A transfer cart's two front wheels hang on a rocking beam that turns on a lengthwise pivot, and this crosswise beam holds the pivot's front end. The pivot pushes up at mid-length with 73 kN, through a pad 240 x 100 mm whose top lies 200 mm below the deck's underside. The beam reaches between side skirts 1838 mm apart and is welded to them and to the deck. Two hand shafts, 25 mm thick with 27 mm hexagon ends, cross it 836 mm each side of the middle and 141 below the deck; they move 8.5 mm up and down. Counted forward from the wheels' swivel line, the beam may begin at 205 mm, where two stop bars butt on it, and the hexagons begin at 313 and must stay clear. Sixty a year are built.

Taken as a simple span between the skirts, the beam sees 73 kN x 1838 / 4 = 33.5 kN m. A box section 200 high, 100 wide and 8 thick has a modulus of about 215 cm3, so the stress is about 155 MPa. I choose S355 for its reserve against yielding, 2.3 times. The load returns on every trip, but against that the grade does not help, since welds tire alike in either steel. At the ends of the pad's welds, 120 mm from the middle, the stress is about 136 MPa. Such a weld bears 50 MPa for 2 million cycles, so it lasts 2,000,000 x (50 / 136)^3, about 100,000 full loads, with the deck's help left out.

The 200 mm height fills the space between deck and pivot pad without packing. The 100 mm width matches the pad and ends at 305 mm, which leaves the hexagons 8 mm clear in front. A closed box also resists the twist from a pivot bearing that does not sit exactly under its middle.

It is sawn to 1838 mm and core drilled through both walls. The shafts go in from the front, and their hexagons stay ahead of the beam. The 50 mm holes let the keyed inner ends, 28 mm over the key, pass at assembly, and leave the shafts 4 mm at the ends of their swing. They sit 83 mm from the ends, where bending is small.

The model, in CadQuery:

```python
"""Front beam. From skirt to skirt; the steering's hand shafts pass through it.
The origin is the beam's middle, 100 below the deck's underside and 255 ahead of the swivel line; z points up."""

import cadquery as cq


def grid_of(xs, ys):
    return [(x, y) for x in xs for y in ys]


def both(size):
    return (-size, size)


WIDTH = 2000
HEIGHT = 650
DECK_T = 14
UNDER_Z = HEIGHT - DECK_T
RAIL_H = 200
RAIL_W = 70
RAIL_X = WIDTH / 2 - 5
SKIRT_T = 6
SKIRT_X = RAIL_X - RAIL_W  # outer face
INSIDE_X = SKIRT_X - SKIRT_T
SWIVEL_X = 650
RAIL_MIDDLE = UNDER_Z - RAIL_H / 2
STEERING_BEAM = (100, RAIL_H, 8)
CROWN_Z = 428
CROWN_T = 20
RING_Z = CROWN_Z + CROWN_T
WORM_AT = (186, 47)
WORM_X, WORM_Z = SWIVEL_X + WORM_AT[0], RING_Z + WORM_AT[1]
HAND_SHAFT_HOLE = 50


def box_section(width, height, wall, length):
    """A box section about the x axis."""
    outside = cq.Workplane("XY").box(length, width, height).edges("|X").fillet(2 * wall)
    inside = (
        cq.Workplane("XY")
        .box(length, width - 2 * wall, height - 2 * wall)
        .edges("|X")
        .fillet(wall)
    )
    return outside.cut(inside)


FRONT_BEAM_HOLES = grid_of(both(WORM_X), (WORM_Z - RAIL_MIDDLE,))

hand_shafts = (
    cq.Workplane("XZ")
    .pushPoints(FRONT_BEAM_HOLES)
    .circle(HAND_SHAFT_HOLE / 2)
    .extrude(STEERING_BEAM[0], both=True)
)

result = box_section(*STEERING_BEAM, 2 * INSIDE_X).cut(hand_shafts)
```
